A turning head on a lathe centre needs its back closed against coolant and chips at 2,000 rpm, and its rear bearing held. All positions count from the head's back face. A hub stands out 9 mm, threaded M76 × 1 from 2.5 mm on. Inside it, the bearing's outer ring ends at 9.5 mm and can be pressed on between 59 and 66 mm diameter; the shield and inner ring within that must stay free. A fixed 40 mm shaft runs through, ground as far as 19 mm, for a lip seal of 40 × 52 × 7. The head is 125 mm across, and the quill's face is 38 mm behind it. A fitter tightens the piece to 25 N m, about 1.6 kN on the ring, and must be able to take it off again. 3,000 are made a year.

The piece has to press on one ring and hold a seal true to the shaft. C45 is strong enough soft; it is turned and blackened. Thread, clamping floor and seal seat are cut in one chucking, which keeps the seal in line with the hub.

The floor lies at 9.5 mm and touches the ring from 62 to 66 mm. The rim stops 0.5 mm short of the head and the floor 0.5 mm short of the hub's end, so all the clamping force reaches the ring. The thread engages 5 mm and has a relief behind it. An 82 mm outside leaves 3 mm of wall round the thread.

The seal presses into a 52 mm seat with a tapered mouth, against a 1.5 mm end wall. The wall's 41 mm hole leaves 0.5 mm round the shaft, which holds chips off the lip. Two 5.2 mm holes on a 68 mm circle take a pin spanner.

The model, in OpenSCAD:

```openscad
// Rear cover. z counts from the head's back.

$fn = 192;

REAR_W = 15;
SEAL_BORE = 40;
SEAL_OD = 52;
COVER_THREAD = 76;
THREAD_RELIEF_W = 2;
EDGE = 0.5;  // chamfer on edges that a hand or a bearing meets
HEAD_L = 72;
REAR_AT = 66.5;
COVER_D = 82;
COVER_L = 19;
COVER_GAP = 0.5;  // to the head's back and to the hub's end, so that it bears on the ring alone
COVER_FLOOR = REAR_AT + REAR_W - HEAD_L;
RUN_OUT_D = COVER_THREAD + 0.5;  // behind the cover's thread
SHIELD_ROOM_D = 62;
SHIELD_FLOOR = COVER_FLOOR + 0.5;  // clears the bearing's shield and inner ring
COVER_WALL = 1.5;
COVER_HOLE = SEAL_BORE + 1;  // shields the seal from chips
SEAL_FLOOR = COVER_L - COVER_WALL;
SEAL_MOUTH = SEAL_OD + 1;
SEAL_SEAT_LEAD = 1.2;
SPANNER_D = 5.2;
SPANNER_DEPTH = 5;
SPANNER_CIRCLE = 68;
SPANNER_HOLES = 2;
DRILL_POINT = 118;
eps = 0.01;

// A solid turned about Z, from [diameter, z] corners.
module turned(corners) {
    rotate_extrude()
        polygon([for (c = corners) [c[0] / 2, c[1]]]);
}

function point_length(d, angle = DRILL_POINT) = d / 2 / tan(angle / 2);

// A blind hole with its drill point, down from z = 0.
module drilled(d, depth) {
    turned([[0, eps], [d, eps], [d, -depth], [0, -depth - point_length(d)]]);
}

difference() {
    turned([
        // outside
        [COVER_D - 2 * EDGE, COVER_GAP],
        [COVER_D, COVER_GAP + EDGE],
        [COVER_D, COVER_L - EDGE],
        [COVER_D - 2 * EDGE, COVER_L],
        // hole in the wall
        [COVER_HOLE + 2 * EDGE, COVER_L],
        [COVER_HOLE, COVER_L - EDGE],
        [COVER_HOLE, SEAL_FLOOR],
        // seal seat
        [SEAL_OD, SEAL_FLOOR],
        [SEAL_OD, SHIELD_FLOOR + SEAL_SEAT_LEAD],
        [SEAL_MOUTH, SHIELD_FLOOR],
        // room for the shield
        [SHIELD_ROOM_D, SHIELD_FLOOR],
        [SHIELD_ROOM_D, COVER_FLOOR],
        // thread and its run-out
        [RUN_OUT_D, COVER_FLOOR],
        [RUN_OUT_D, COVER_FLOOR - THREAD_RELIEF_W],
        [COVER_THREAD, COVER_FLOOR - THREAD_RELIEF_W],
        [COVER_THREAD, COVER_GAP + EDGE],
        [COVER_THREAD + 2 * EDGE, COVER_GAP]
    ]);

    // spanner holes
    for (i = [0 : SPANNER_HOLES - 1])
        rotate([0, 0, i * 360 / SPANNER_HOLES])
            translate([SPANNER_CIRCLE / 2, 0, COVER_L])
                drilled(SPANNER_D, SPANNER_DEPTH);
}
```
